The switched neutral of a 40 A transfer switch has a housing of its own at the end of a three-pole block. Datum: middle of its back, with x pointing away from that block.
- The block's side lies at x -13.5. Two grooves along z in it, at y ±30, locate this housing; at the back they are 8.2 high and 1.2 deep. The base's end lip stands at x 13.6.
- Two terminal cages at y ±30, 14 wide, 12 long, z 2.5 to 26.5. Screws take 3.5 N m and open to z 42.3; cables enter along y.
- A contact carrier, 8 thick, comes through the side at x -13.5 and ends at x 10.1. It slides 5.4 in z; open, its front is at z 30.3.
- The housing is lowered over the carrier from the front. A back plate, 23.5 x 76.9 x 2, then closes it, with ears 26.8 wide and 8 high at y ±30. Guards on it, 11.7 wide, stand in the cable mouths up to z 21.5, each with an 8 port for the cable.
- Fixing points: x ±10, y ±30.
- Arcs inside; 6 kV impulse. Yearly need: 40,000.

This is an insulating box round an arc, needed 40,000 times a year, so it is moulded in flame-retardant, glass-filled polyamide. It is open behind, which lets it go over the carrier.

Width is short. The chamber is 21 wide and leaves 3 for each side wall at the back. Only 3.5 is left beside each cage, so 5.8 screw columns merge with the side walls at x ±10 and, as they taper toward the back, pass the cages by 0.2 or more. Narrow grooves, 13 deep, core the thick plastic in front of these columns.

Ribs beside each cage stop it turning; a diagonal pair takes 3500/(2 x 5) = 350 N each.

The carrier's slot opens toward the three-pole block and stops at the outer wall, which stays closed. A thickened guide there holds the carrier's free end.

Two tongues, 8 high and 1.1 thick, enter the block's grooves. Notches 8.3 high let the back plate's ears through the side walls. Barriers reach 9.8 past each cable face.

CAD program (build123d, mm):

```python
"""Neutral housing."""

import math
from build123d import *

DRAFT = 0.5
WALL = 2
BLEND, ROOT = 0.8, 0.5  # radii of a moulding's inside corners, and at the foot of its ribs and bosses
PILOT = 2.3  # hole for a 2.9 thread-forming screw
CLEAR = 3.4
RIB_T = 1.6
POLE_PITCH = 23
NEUTRAL_W = 27
BLOCK_H, BLOCK_DEPTH = 81, 45
BARRIER_H, BARRIER_DEPTH, BARRIER_T, BARRIER_GAP = 101.4, 39.5, 1.8, 2
CORNER_STEP, CORNER_Y = 2, 38  # rebates at two opposite corners
WAIST_H, WAIST_DEPTH = 41, 32.5
TERMINAL_Y = 30
KEY_HOLE, RING_OUT, RING_IN, RING_DEPTH = 5, 10, 7.8, 1.2
GROOVE_X, GROOVE_W, GROOVE_DEPTH = 7.7, 1.4, 2.3
GROOVE_FOOT, GROOVE_TOP, GROOVE_SHORT_TOP, CROSS_GROOVE_W = 22.7, 38.6, 36, 1
NEUTRAL_GROOVE_X = 10.7
TONGUE_H, TONGUE_T = 8, 1.1  # locates the neutral pole on the three-pole block
FACE_WALL = 3.6
WAIST_CEILING, TOWER_CEILING = WAIST_DEPTH - WALL, BLOCK_DEPTH - FACE_WALL
MOUTH_W, MOUTH_TOP, MOUTH_R = 12, 24.5, 2
NEUTRAL_CHAMBER_W = 21
CHAMBER_H = 77
CHAMBER_R = 3
BACK_RIM, BACK_R = 1.6, 4  # wall beside the back plate, and its corners
PILOT_START = 13
NEUTRAL_PILOT_END = 29
NEUTRAL_SCREW_X = 10
NEUTRAL_EAR_NOTCH = 8.3
SLOT_W = 8.7  # guide of the carrier
CURTAIN_W = 13.8
CURTAIN_FOOT = 19.5
SILL_L = 4.3
CAGE_RIB_Y, CAGE_RIB_T, CAGE_RIB_FOOT = 3.9, 2.2, 7  # of a cage's four ribs, a diagonal pair takes its screw's 3.5 N m, 350 N each
CAGE_W = 14
CAGE_H = 24
CAGE_Z = 2.5
CAGE_PLAY = 0.2
SCREW_TOP = 42.3
SCREW_GUIDE_D = 11.2
SCREW_GUIDE_BORE = 8.6
SCREW_STOP = 42.5
CHUTE_START = 10
CUT = Mode.SUBTRACT
SIDES = (-1, 1)
MIDDLE = [(0, 0)]


def stand(outline, places, start, end, mode, draft, edge=0, blend=0, root=0):
    """An outline of the XY plane, extruded at each place from start to end, forward or backward.

    Edge rounds its far edges, blend its sides' edges with them, and root flares its foot.
    """
    with BuildPart(mode=Mode.PRIVATE) as feature:
        extrude(outline, amount=abs(end - start), taper=draft)
        if edge:
            fillet(feature.edges().group_by(Axis.Z)[-1], edge)
        if blend:
            fillet(feature.edges() - feature.edges().group_by(Axis.Z)[0], blend)
        if root:
            size = outline.bounding_box().size
            Box(size.X + 4 * root, size.Y + 4 * root, root, align=(Align.CENTER, Align.CENTER, Align.MAX))
            fillet(feature.faces().filter_by(Plane.XY).sort_by(Axis.Z)[1].inner_wires().edges(), root)
            split(bisect_by=Plane.XY)
    add([Location((x, y, start), (0 if end > start else 180, 0, 0)) * feature.part for x, y in places], mode=mode)


def pad(places, width, height, start, end, mode=Mode.ADD, draft=DRAFT, corner=0, **radii):
    """A rectangle at each place, extruded along Z."""
    with BuildSketch() as outline:
        if corner:
            RectangleRounded(width, height, corner)
        else:
            Rectangle(width, height)
    stand(outline.sketch, places, start, end, mode, draft, **radii)


def boss(places, diameter, start, end, mode=Mode.ADD, draft=DRAFT, **radii):
    """A circle at each place, extruded along Z."""
    with BuildSketch() as outline:
        Circle(diameter / 2)
    stand(outline.sketch, places, start, end, mode, draft, **radii)


def bore(places, diameter, start, end):
    boss(places, diameter, start, end, CUT, 0)


def window(places, width, height, start, end, corner=0):
    pad(places, width, height, start, end, CUT, 0, corner)


def both_ends(xs, y):
    return [(x, up * y) for x in xs for up in (1, -1)]


def opposite(x, y):
    return [(x, y), (-x, -y)]


def pole_shell(width, poles, chamber_w):
    """What the three-pole and the neutral housing share: towers, barriers, chambers and terminal faces."""
    half = width / 2 - BLOCK_DEPTH * math.tan(math.radians(DRAFT))
    partitions = [x + POLE_PITCH / 2 for x in poles[:-1]]
    lefts = [-half + BARRIER_T] + [x + BARRIER_GAP / 2 + BARRIER_T for x in partitions]
    rights = [x - BARRIER_GAP / 2 - BARRIER_T for x in partitions] + [half - CORNER_STEP - BARRIER_T]
    well_y, well_l, terminals = BARRIER_H / 2, BARRIER_H - BLOCK_H, both_ends(poles, TERMINAL_Y)
    rib_l = (chamber_w - CAGE_W) / 2 + ROOT
    with BuildPart() as chamber:  # open to the back
        pad(MIDDLE, chamber_w, CHAMBER_H, WALL, TOWER_CEILING, corner=CHAMBER_R)
        pad(MIDDLE, 2 * chamber_w, WAIST_H + 2 * WALL, TOWER_CEILING, WAIST_CEILING, CUT)
        fillet([edge for edge in chamber.edges() if edge.center().Z > WAIST_CEILING + 1 or (edge.center().Z > WAIST_CEILING - 1 and abs(edge.center().X) > 1)], BLEND)
    with BuildPart() as shell:
        pad(MIDDLE, width, BARRIER_H, 0, BLOCK_DEPTH)
        pad(both_ends([0], well_y), width + 2, well_l, BLOCK_DEPTH, BARRIER_DEPTH, CUT)
        for left, right in zip(lefts, rights):
            pad(opposite((left + right) / 2, well_y), right - left, well_l, BLOCK_DEPTH, 0, CUT, corner=1)
        pad(opposite(half, well_y), 2 * CORNER_STEP, 2 * (well_y - CORNER_Y), BLOCK_DEPTH, 0, CUT, corner=BLEND)
        if partitions:
            pad(both_ends(partitions, well_y), BARRIER_GAP, well_l + 1, BLOCK_DEPTH, 0, CUT, corner=BLEND)
        pad(MIDDLE, width + 4, WAIST_H, BLOCK_DEPTH, WAIST_DEPTH, CUT, edge=ROOT)
        window(MIDDLE, width - 2 * BACK_RIM, CHAMBER_H + 0.2, 0, WALL, corner=BACK_R)
        with Locations(*[(x, 0) for x in poles]):
            add(chamber.part, mode=CUT)
        boss(terminals, SCREW_GUIDE_D, TOWER_CEILING, CAGE_Z + CAGE_H + CAGE_PLAY)  # holds the cage down
        boss(terminals, SCREW_GUIDE_BORE, CAGE_Z + CAGE_H, SCREW_STOP, CUT)
        pad(both_ends(poles, CHUTE_START + RIB_T / 2), CURTAIN_W, RIB_T, WAIST_CEILING, CURTAIN_FOOT)
        for y in (TERMINAL_Y - CAGE_RIB_Y, TERMINAL_Y + CAGE_RIB_Y):  # keep the cages from turning
            pad(both_ends([x + way * (CAGE_W + rib_l) / 2 for x in poles for way in SIDES], y), rib_l, CAGE_RIB_T, TOWER_CEILING, CAGE_RIB_FOOT)
        # Cable mouths
        pad(both_ends(poles, BLOCK_H / 2), MOUTH_W, 2 * SILL_L - 0.4, 0, MOUTH_TOP, CUT, edge=MOUTH_R)
        # Terminal faces
        bore(terminals, KEY_HOLE, SCREW_TOP, BLOCK_DEPTH)
        with BuildSketch(Plane.XY.offset(BLOCK_DEPTH)):
            with Locations(*terminals):
                Circle(RING_OUT / 2)
                Circle(RING_IN / 2, mode=CUT)
            with Locations(*both_ends(poles, GROOVE_FOOT + CROSS_GROOVE_W / 2)):
                Rectangle(2 * GROOVE_X, CROSS_GROOVE_W)
        extrude(amount=-RING_DEPTH, mode=CUT)
        face_groove(both_ends([x + way * GROOVE_X for x in poles for way in SIDES], 1), GROOVE_TOP)
    return shell.part


def face_groove(places, top, depth=GROOVE_DEPTH):
    """Upright grooves in the terminal faces; a place is x, and 1 for the upper face or -1 for the lower."""
    pad([(x, up * (GROOVE_FOOT + top) / 2) for x, up in places], GROOVE_W, top - GROOVE_FOOT, BLOCK_DEPTH, BLOCK_DEPTH - depth, CUT)


def stepped_pilot(places, end):
    boss(places, PILOT + 0.1, PILOT_START, end, CUT)
    boss(places, CLEAR - 0.2, WALL, PILOT_START, CUT)


side, cored = NEUTRAL_CHAMBER_W / 2, BLOCK_DEPTH - WAIST_CEILING - 1.5
screws = both_ends((-NEUTRAL_SCREW_X, NEUTRAL_SCREW_X), TERMINAL_Y)
shell = pole_shell(NEUTRAL_W, [0], NEUTRAL_CHAMBER_W)
with BuildPart() as housing:
    add(shell)
    pad(both_ends([-NEUTRAL_W / 2], TERMINAL_Y), 2 * TONGUE_T, TONGUE_H, 0, BLOCK_DEPTH)
    # Screw columns, which the outer grooves core from the front
    boss(screws, 2 * NEUTRAL_SCREW_X - CAGE_W - CAGE_PLAY, TOWER_CEILING, WALL)
    pad(both_ends((0.5 - CAGE_W / 2, CAGE_W / 2 - 0.5), TERMINAL_Y), 2 * RIB_T, 2 * RIB_T, TOWER_CEILING, CAGE_Z + CAGE_H + CAGE_PLAY)
    pad(both_ends((0.8 - side, side - 0.8), (WAIST_H + BLOCK_H) / 4), 2.4, (BLOCK_H - WAIST_H) / 2 - WALL, TOWER_CEILING, WAIST_CEILING)
    stepped_pilot(screws, NEUTRAL_PILOT_END)
    window(both_ends([0], TERMINAL_Y), NEUTRAL_W + 2 * TONGUE_T, NEUTRAL_EAR_NOTCH, 0, WALL)
    face_groove(opposite(-NEUTRAL_GROOVE_X, 1), GROOVE_TOP, cored)
    face_groove(opposite(NEUTRAL_GROOVE_X, 1), GROOVE_SHORT_TOP, cored)
    pad([(side - 1, 0)], 4, SLOT_W + 2 * WALL, WAIST_CEILING, WALL)  # guide of the carrier
    pad([(side - NEUTRAL_W / 2, 0)], NEUTRAL_W, SLOT_W, 0, WAIST_CEILING, CUT)

result = housing.part
```
